Body between a servo's two covers; 30,000 yearly, vibration and oil. Millimetres: x toward the lead, z up from the underside, shafts at y=0.

Lower cover: 41×20 at z3.5, inside 38.5×17.5. Upper: 40.6×19.6 at z24.5, inside 38.5×17.4. Clamped by 2 mm screws at ±18, ±7.5.

x-9.25: motor Ø16×17 below z22.6, boss Ø5×1.4, locating hole Ø1.58×1 at x-14.25; pinion Ø3.8 to z27. Above it a fixed Ø1.5 pin starts at z28.8. Its gear runs from z30.7, with a Ø8 hollow down to z26.4.

x-0.25: bush Ø5×1.6 from z23.1; wheel Ø15.4 at z24.85-26.05, entering sideways.

x10.5: ball bearing, bore 5, z26.8-29.8, 110 N sideways. Potentiometer 10×10 below z22.5, pilot Ø4.4×0.8, shaft Ø3 passing up; ear's upper face z16.7, 2×6 screw at x2.9.

Board 30.8×15.2, top z5.1, pushed up. Rubber lead grip at +x end, neck 6.6×4 centred on z3.5, squeezed to 3.4.

Everything here is located from one deck, so I mould it in one piece from PA6-GF30, parted at the open lower rim. Outside and inside lean in together by 0.2 mm a side, which keeps the walls at about 1.25 mm and lets the core draw straight.

A 7.4 mm turret bridges the motor pinion and holds the fixed pin. It leaves 0.3 mm a side inside the gear's hollow. One flank is cut away so that the large wheel can slide in, and the core forms its inside through the motor's bore.

The bearing sits on a 4.995 mm spigot with a 3.3 mm bore for the potentiometer's shaft. At its root, 110 N × 1.5 mm over 9.7 mm³ gives 17 MPa; lower down, where its 5.9 mm shoulder meets the deck, it is about 24.

Under the deck, a cradle and three ribs steady the motor, and a 1.5 mm peg enters its hole. Two ledges stop the board. The notch takes half the lead grip, 1.7 mm deep, and is open at the rim, so it needs no slide.

The model, in CadQuery:

```python
"""Middle case."""

import math
import cadquery as cq

CASE_L, CASE_W, CASE_R = 41, 20, 0.9
LOWER_SEAM, DECK = 3.5, 24.5
CASE_TAPER, SEAM_EDGE = 0.2, 0.15  # a side, from the lower seam in to the upper; the chamfer that marks the upper
DRAFT = math.degrees(math.atan(CASE_TAPER / (DECK - LOWER_SEAM)))
WALL, INSIDE_R = 1.2, 0.4
LEAD_IN, SLIP, BURIED = 0.3, 0.02, 0.3  # chamfer at a seat, play a side at a pilot, a rib's root in its wall
LIP_W, LIP_H, LIP_PLAY, LIP_LEAD = 0.85, 0.6, 0.05, 3  # locating lips at the upper seam
SIDE_LIP_L, END_LIP_L, LIP_GAP = 30, 9, 7  # the gap clears the nylon wheel
SCREW_X, SCREW_Y = 18, 7.5
SCREW_D = 2
SCREW_HOLE = 2.2
PILOT_D = 1.7
DECK_UNDER = 22.6
MOUTH_L, MOUTH_W, MOUTH_COLUMN_R = 38.5, 17.5, 2
CRADLE_DEPTH, CRADLE_WALL, CRADLE_W, GLUE_GAP = 8, 0.9, 12, 0.05
RIB = 0.85
LEDGE_X, LEDGE_Y = 7, 6.8
TURRET_D, TURRET_CEILING, TURRET_ROOF, TURRET_TOP = 7.4, 27.5, 28.7, 30.6
PIN_BOSS_D = 3.5
NYLON_ROOM_R, NYLON_SLIDE = 8, 0.5  # the nylon wheel slides so far to pass under the turret's boss
TIE_W, TIE_H = 2, 0.6
SHOULDER_D, SPIGOT_BORE = 5.9, 3.3
PEG_R, PEG_D, PEG_H = 5, 1.5, 0.8  # one peg under the deck sets the motor's angle and polarity
ROOM_L, ROOM_W = 38.5, 17.4
SLOW_THIN, FAST_THIN, NYLON_THIN = 0.015, 0.025, 0.09
NYLON_WHEEL = (0.3, 50, -0.35, NYLON_THIN, 20)
FIRST_PINION, HAT_WHEEL = (0.3, 11, 0.4, FAST_THIN, 20), (0.3, 49, -0.4, FAST_THIN, 20)
THIRD_PINION, OUTPUT_WHEEL = (0.5, 11, 0.2, SLOW_THIN, 25), (0.5, 32, -0.2, SLOW_THIN, 25)
OUTPUT_X = 10.5
CENTRE_X = OUTPUT_X - OUTPUT_WHEEL[0] * (OUTPUT_WHEEL[1] + THIRD_PINION[1]) / 2
MOTOR_X = CENTRE_X - HAT_WHEEL[0] * (HAT_WHEEL[1] + FIRST_PINION[1]) / 2
PIN_D = 1.5
EDGE = 0.1
PUSH = 0.005
CENTRE_PIN_Z = 23.1
SHORT_PIN_Z = 28.8
BUSH_D = 5
SEAT_GRIP = 0.06  # the bush's seat is this much under the bush
BUSH_SEAT = BUSH_D - SEAT_GRIP
LIFT = 0.1
LOWER_BEARING, LOWER_Z = (5, 9, 3), 26.8  # MR95ZZ: static rating 169 N, against 107 N at stall
SPIGOT_D = LOWER_BEARING[0] - PUSH
MOTOR_D = 16
MOTOR_BOSS_D = 5
POT_H = 7
POT_BUSH_D = 4.4
POT_BUSH_H = 0.8
POT_EAR_X = -7.6
POT_EAR_T = 1.2
POT_PILOT_DEPTH = 5.4
POT_Z = DECK_UNDER - 0.1  # it seats on its ear alone
BOARD_Z = 4.1
BOARD_T = 1
NOTCH_W, NOTCH_H = 6.6, 3.4
SCREWS = [(sx * SCREW_X, sy * SCREW_Y) for sx in (-1, 1) for sy in (-1, 1)]

pocket_r, slope = MOTOR_D / 2 + GLUE_GAP, math.tan(math.radians(DRAFT))
pot_seat = POT_Z - POT_H + POT_EAR_T


def level(z, x=0, y=0):
    return cq.Workplane("XY", origin=(x, y, z))


def cone(x, z, bottom_r, top_r, height):
    """An upright cone that stands at (x, 0, z)."""
    return cq.Workplane(obj=cq.Solid.makeCone(bottom_r, top_r, height, cq.Vector(x, 0, z)))


def rib(x, y, length, width, z):
    """A rib of length x width at its lower end z, widening by the draft up to the deck."""
    flare = 2 * slope * (DECK_UNDER - z)
    return level(DECK_UNDER, x, y).rect(length + flare, width + flare).extrude(z - DECK_UNDER, taper=DRAFT)


def tip_d(gear):
    module, teeth, shift, *_ = gear
    return module * (teeth + 2 + 2 * shift)


def case_room(length, width, column_r, corner_r):
    """The inside of a case part in plan, with a screw column in each corner."""
    l, w = length / 2, width / 2
    x, y = SCREW_X - column_r, SCREW_Y - column_r
    points = [
        (l, -y), (l, y), (x, y), (x, w), (-x, w), (-x, y),
        (-l, y), (-l, -y), (-x, -y), (-x, -w), (x, -w), (x, -y),
    ]
    columns = cq.selectors.BoxSelector((-x - 0.1, -y - 0.1, -1), (x + 0.1, y + 0.1, 1))
    return (
        cq.Sketch()
        .polygon(points + points[:1])
        .vertices(columns)
        .fillet(column_r)
        .reset()
        .vertices(">X or <X or >Y or <Y")
        .fillet(corner_r)
        .reset()
    )


# Even walls, widest at the open rim
plan = cq.Sketch().rect(CASE_L, CASE_W).vertices().fillet(CASE_R).reset()
case = (
    level(LOWER_SEAM)
    .placeSketch(plan)
    .extrude(DECK - LOWER_SEAM, taper=DRAFT)
    .faces(">Z")
    .edges()
    .chamfer(SEAM_EDGE)
)
room = (
    level(LOWER_SEAM)
    .placeSketch(case_room(MOUTH_L, MOUTH_W, MOUTH_COLUMN_R, INSIDE_R + 2 * CASE_TAPER))
    .extrude(DECK_UNDER - LOWER_SEAM, taper=DRAFT)
    .faces(">Z")
    .edges()
    .fillet(INSIDE_R)
)
case = case.cut(room)

# Motor pocket: a curved cradle and three ribs with a lead-in, and the peg
cradle_z = DECK_UNDER - CRADLE_DEPTH
flare = slope * CRADLE_DEPTH
cradle_r = pocket_r + flare + CRADLE_WALL
mouth = pocket_r + flare + LEAD_IN
end_rib = MOUTH_L / 2 + MOTOR_X + BURIED
cradle = (
    cone(MOTOR_X, cradle_z, cradle_r, cradle_r + flare, CRADLE_DEPTH)
    .intersect(rib(MOTOR_X + MOTOR_D / 2, 0, MOTOR_D, CRADLE_W, cradle_z))
    .union(rib(MOTOR_X, 0, RIB, MOUTH_W + 2 * BURIED, cradle_z))
    .union(rib(MOTOR_X - end_rib / 2, 0, end_rib, RIB, cradle_z))
    .cut(cone(MOTOR_X, cradle_z, pocket_r + flare, pocket_r, CRADLE_DEPTH))
    .cut(cone(MOTOR_X, cradle_z, mouth, mouth - 2 * LEAD_IN, 4 * LEAD_IN))
)
peg = (
    level(DECK_UNDER - PEG_H, MOTOR_X - PEG_R)
    .circle(PEG_D / 2)
    .extrude(PEG_H)
    .faces("<Z")
    .edges()
    .chamfer(LEAD_IN)
)
case = case.union(cradle).union(peg)

# Ledges for the board, the potentiometer's boss and its tie
ledge_end = MOUTH_W / 2 + BURIED
for side in (-1, 1):
    case = case.union(
        rib(LEDGE_X, side * (ledge_end + LEDGE_Y) / 2, RIB, ledge_end - LEDGE_Y, BOARD_Z + BOARD_T)
    )
boss_h = DECK_UNDER - pot_seat
case = case.union(cone(OUTPUT_X + POT_EAR_X, pot_seat, SCREW_D, SCREW_D + slope * boss_h, boss_h))
case = case.union(
    level(DECK_UNDER - TIE_H, CENTRE_X - PIN_D / 2).box(
        OUTPUT_X + POT_EAR_X - CENTRE_X, TIE_W, TIE_H, centered=(False, True, False)
    )
)

# On the deck: lips, the turret over the motor pinion and the bearing spigot
side_lips = (
    level(DECK)
    .rarray((SIDE_LIP_L + LIP_GAP) / 2, ROOM_W - 2 * LIP_PLAY - LIP_W, 2, 2)
    .rect((SIDE_LIP_L - LIP_GAP) / 2, LIP_W)
    .extrude(LIP_H, taper=LIP_LEAD)
)
end_lips = (
    level(DECK)
    .rarray(ROOM_L - 2 * LIP_PLAY - LIP_W, 1, 2, 1)
    .rect(LIP_W, END_LIP_L)
    .extrude(LIP_H, taper=LIP_LEAD)
)
turret_h = TURRET_ROOF - DECK
turret = cone(MOTOR_X, DECK, TURRET_D / 2, TURRET_D / 2 - slope * turret_h, turret_h).cut(
    cone(CENTRE_X, DECK, NYLON_ROOM_R, NYLON_ROOM_R + slope * turret_h, turret_h)
)
pin_boss = level(TURRET_CEILING, MOTOR_X).circle(PIN_BOSS_D / 2).extrude(TURRET_TOP - TURRET_CEILING)
shoulder = (
    level(DECK, OUTPUT_X)
    .circle(SHOULDER_D / 2)
    .extrude(LOWER_Z - DECK)
    .cut(
        level(DECK, CENTRE_X + NYLON_SLIDE)
        .circle(tip_d(NYLON_WHEEL) / 2 + SLIP)
        .extrude(LOWER_Z - DECK)
    )
)
bearing_spigot = (
    level(LOWER_Z, OUTPUT_X)
    .circle(SPIGOT_D / 2)
    .extrude(LOWER_BEARING[2])
    .faces(">Z")
    .edges()
    .chamfer(LEAD_IN)
)
for feature in (side_lips, end_lips, turret, pin_boss, shoulder, bearing_spigot):
    case = case.union(feature)

# Bores
case = case.cut(level(DECK_UNDER, MOTOR_X).circle(MOTOR_BOSS_D / 2 + SLIP).extrude(DECK - DECK_UNDER))
# Where the motor pinion runs, above the deck
case = case.cut(
    cone(MOTOR_X, DECK, MOTOR_BOSS_D / 2 + SLIP, MOTOR_BOSS_D / 2 - SLIP, TURRET_CEILING - DECK)
)
spigot = LOWER_Z + LOWER_BEARING[2] - DECK_UNDER
case = case.cut(cone(OUTPUT_X, DECK_UNDER, SPIGOT_BORE / 2 + slope * spigot, SPIGOT_BORE / 2, spigot))
case = case.cut(level(DECK_UNDER, OUTPUT_X).circle(POT_BUSH_D / 2 + SLIP).extrude(POT_BUSH_H + LIFT))
case = case.cut(level(CENTRE_PIN_Z, CENTRE_X).circle(BUSH_SEAT / 2).extrude(DECK - CENTRE_PIN_Z))
case = case.cut(cone(CENTRE_X, DECK - LEAD_IN, BUSH_SEAT / 2, BUSH_SEAT / 2 + 2 * EDGE, LEAD_IN))
case = case.copyWorkplane(level(TURRET_TOP, MOTOR_X)).cskHole(
    PIN_D, PIN_D + LEAD_IN, 90, depth=TURRET_TOP - SHORT_PIN_Z
)
ear = cq.Plane(origin=(OUTPUT_X + POT_EAR_X, 0, pot_seat), xDir=(1, 0, 0), normal=(0, 0, -1))
case = case.copyWorkplane(cq.Workplane(ear)).cskHole(PILOT_D, SCREW_HOLE, 60, depth=POT_PILOT_DEPTH)
half = (DECK - LOWER_SEAM) / 2
for z, height in ((LOWER_SEAM, half), (DECK, -half)):
    case = case.cut(
        level(z).pushPoints(SCREWS).circle(SCREW_HOLE / 2 + slope * half).extrude(height, taper=DRAFT)
    )
case = case.cut(level(LOWER_SEAM, CASE_L / 2).box(4 * WALL, NOTCH_W, NOTCH_H))

result = case
```
